Design the stiff tube that carries a small inflatable arm and feeds it with liquid. The teacher plugs it into a port by hand and pulls it out to change the arm.

All heights are from the port's floor. The port is 1.2 mm wide and 1.5 mm deep; a channel of 0.35 mm bore opens in the middle of its floor. Above it a silicone seal with a 0.5 mm hole fills 1.5 to 3.1 mm, and a guide of 0.8 mm bore runs from there to 6.5 mm. The arm's soft neck, 0.63 mm in bore and 3.2 mm long, begins at 15.5 mm and is glued on.

The liquid is 0.1 M sodium sulfate at up to 3.4 bar, with only 5 µL passing in half an hour. The arm hangs no more than 0.03 N mm on the tube. Expect to push it in with one or two newtons. We need 5 a year.

Salt water, a tight seal and a thin guide point to stainless needle tube. 22 gauge is 0.7 mm outside: it has 0.05 mm of play a side in the guide and stretches the seal's 0.5 mm hole. I saw it to 18.5 mm, so that it stands on the port's floor and reaches 3 mm into the arm's neck.

The top 3 mm is ground to 0.6 mm. That leaves 0.015 mm a side for glue inside the neck, and grinding keys the surface. The 0.05 mm shoulder below it stops the neck at 15.5 mm.

The wall is 0.15 mm and the bore 0.4 mm, a little wider than the channel it stands on. Free over its whole length, the 0.7 mm tube would buckle at about π² × 193,000 × 0.0105 / (4 × 18.5²) = 15 N, well above the push. Pressure lifts it with only 0.13 N, which the seal's grip takes.

A square foot would stand 0.1 mm a side proud of the seal's hole and could cut the silicone, which would then leak. So I round the foot's outer edge to 0.1 mm, which brings the end face down to the hole's 0.5 mm, and clear both ends and the bore of burrs.

The part in FreeCAD (millimetres):

```python
"""Root tube."""

import FreeCAD as App
import Part
from FreeCAD import Vector

ROOT_TUBE_D, ROOT_TUBE_WALL, ROOT_TUBE_L = 0.7, 0.15, 18.5  # 22 gauge needle tube
SPIGOT_D, SPIGOT_L = 0.6, 3
FOOT_ROUND = 0.1  # spares the seal's 0.5 mm hole; both ends and the bore are cleared of burrs too

spigot = Part.makeCylinder(SPIGOT_D / 2, SPIGOT_L, Vector(0, 0, ROOT_TUBE_L - SPIGOT_L))
tube = Part.makeCylinder(ROOT_TUBE_D / 2, ROOT_TUBE_L - SPIGOT_L).fuse(spigot).removeSplitter()
tube = tube.cut(Part.makeCylinder(ROOT_TUBE_D / 2 - ROOT_TUBE_WALL, ROOT_TUBE_L + 2, Vector(0, 0, -1)))
foot_edges = [e for e in tube.Edges if abs(e.CenterOfMass.z) < 1e-4]
tube = tube.makeFillet(FOOT_ROUND, [max(foot_edges, key=lambda e: e.Length)])  # the foot's outer edge

result = tube
Part.show(result)
```
